If a washing drone lands with its spray nozzle pointing down, something else must touch first. That is this piece's job. Origin on the nozzle's pivot, y back toward the aircraft, z up.
- It hangs from a boom clamp 14 mm long in y, centred at y = 60, with its underside at z = −19.5 and M5 bolts at x = ±20.
- Straight down, nozzle and arm fill y ±14 as far as z = −122.
- With the aircraft standing level, the floor is at z = −147.5, and the piece must not touch it.
- Load: 100 N upward, with 50 N of drag fore or aft.
- It should slide on rough ground and not dig in.
- Wet; 200 a year.

One folded strip does it: a flat under the clamp, a leg down behind the nozzle, and a shoe turned up and back. The lowest point comes to z = −139.1. That is 17 mm below the nozzle and 8 mm above the floor.

The leg slants forward 8°, which brings the contact nearer the nozzle it guards and still leaves about 10 mm between them. The shoe's 10 mm outer radius and its upturned end let it slide.

Drag bends it more than weight does. At the clamp's front edge both together make about 7.9 N m, on a section 56 mm wide and 4 mm thick: 7,900 / 149 = 53 MPa. Further down the bending fades, so the leg tapers to 26 mm. I choose 5052-H32 because it folds well, and its 190 MPa yield is plenty. At this thickness handbooks ask for an inside radius of 1.5 times the sheet, so both bends have 6 mm. A radius of 4 mm would be 2 mm too tight, and the bends might crack; it would bring the lowest point down by only about half a millimetre.

CAD program (OpenSCAD, mm):

```openscad
/*
Tip skid. Hangs from the lance's last clamp, behind the nozzle, and meets the ground first at any pitch of it; x and y from the nozzle's pivot, z from the clamp's underside, 19.5 below the pivot.
It takes 100 N before the aircraft rocks back on its heels, half of what the boom bears, and the boom springs a touch-down at 1 m/s.
*/

$fn = 96;
eps = 0.01;

SIDES = [1, -1];
CLEAR_5 = 5.5;  // clearance hole

function polar(radius, angle) = radius * [cos(angle), sin(angle)];

LANCE_BOLT_X = 20;
HEAD_CLAMP_Y = 60;

// y from the pivot; the tail lies behind the bolts. 5052-H32 this thick is bent round 1.5 times the sheet
TIP_SKID_T = 4;
TIP_SKID_BEND_R = 6;
TIP_SKID_WS = [56, 26];
TIP_SKID_KNEE_Y = 40;
TIP_SKID_TAIL = 9;

// the shoe hangs 8 above the floor
TIP_SKID_LEG = 119;
TIP_SKID_SHOE = 32;
TIP_SKID_BENDS = [82, 110];

TIP_SKID_TAPER = [15, TIP_SKID_LEG - 20];  // where the leg narrows, down it from the knee

// The middle of the strip, (y, z), with y from the pivot and z from its face on the clamp: tail, knee, toe and the shoe's end.
headings = [180, 180 + TIP_SKID_BENDS[0], 180 + TIP_SKID_BENDS[0] + TIP_SKID_BENDS[1]];
tail = [HEAD_CLAMP_Y + TIP_SKID_TAIL, -TIP_SKID_T / 2];
knee = [TIP_SKID_KNEE_Y, -TIP_SKID_T / 2];
toe = knee + polar(TIP_SKID_LEG, headings[1]);
shoe_end = toe + polar(TIP_SKID_SHOE, headings[2]);

// An arc round the corner p, from heading a to heading b, at a distance outside the middle line of the given radius.
function bend(p, a, b, radius, out) =
    let (
        centre = p - polar(radius * tan((b - a) / 2), a) + polar(radius, a + 90),
        steps = ceil($fn * (b - a) / 360)
    )
    [for (i = [0 : steps]) centre + polar(radius + out, a - 90 + (b - a) * i / steps)];

// One face of the sheet, from the tail to the shoe's end.
function strip_side(radius, out) = concat(
    [tail + polar(out, headings[0] - 90)],
    bend(knee, headings[0], headings[1], radius, out),
    bend(toe, headings[1], headings[2], radius, out),
    [shoe_end + polar(out, headings[2] - 90)]
);

// The section of the bent sheet.
module bent_strip(thickness, radius) {
    outer = strip_side(radius + thickness / 2, thickness / 2);
    inner = strip_side(radius + thickness / 2, -thickness / 2);
    polygon(concat(outer, [for (i = [len(inner) - 1 : -1 : 0]) inner[i]]));
}

// What the taper takes off both sides of the leg and the shoe, y down the leg.
module taper_cut() {
    wide = TIP_SKID_WS[0];
    narrow = TIP_SKID_WS[1];
    start = TIP_SKID_TAPER[0];
    end = TIP_SKID_TAPER[1];
    translate([0, knee[0], knee[1]])
        rotate([headings[1], 0, 0])
            linear_extrude(4 * TIP_SKID_SHOE, center = true)
                for (s = SIDES)
                    polygon([
                        [s * wide / 2, start],
                        [s * narrow / 2, end],
                        [s * narrow / 2, 2 * TIP_SKID_LEG],
                        [s * wide, 2 * TIP_SKID_LEG],
                        [s * wide, start]
                    ]);
}

module skid() {
    difference() {
        rotate([90, 0, 90])
            linear_extrude(TIP_SKID_WS[0], center = true)
                bent_strip(TIP_SKID_T, TIP_SKID_BEND_R);
        taper_cut();
        for (s = SIDES)
            translate([s * LANCE_BOLT_X, HEAD_CLAMP_Y, -TIP_SKID_T - eps])
                cylinder(d = CLEAR_5, h = TIP_SKID_T + 2 * eps);
    }
}

skid();
```
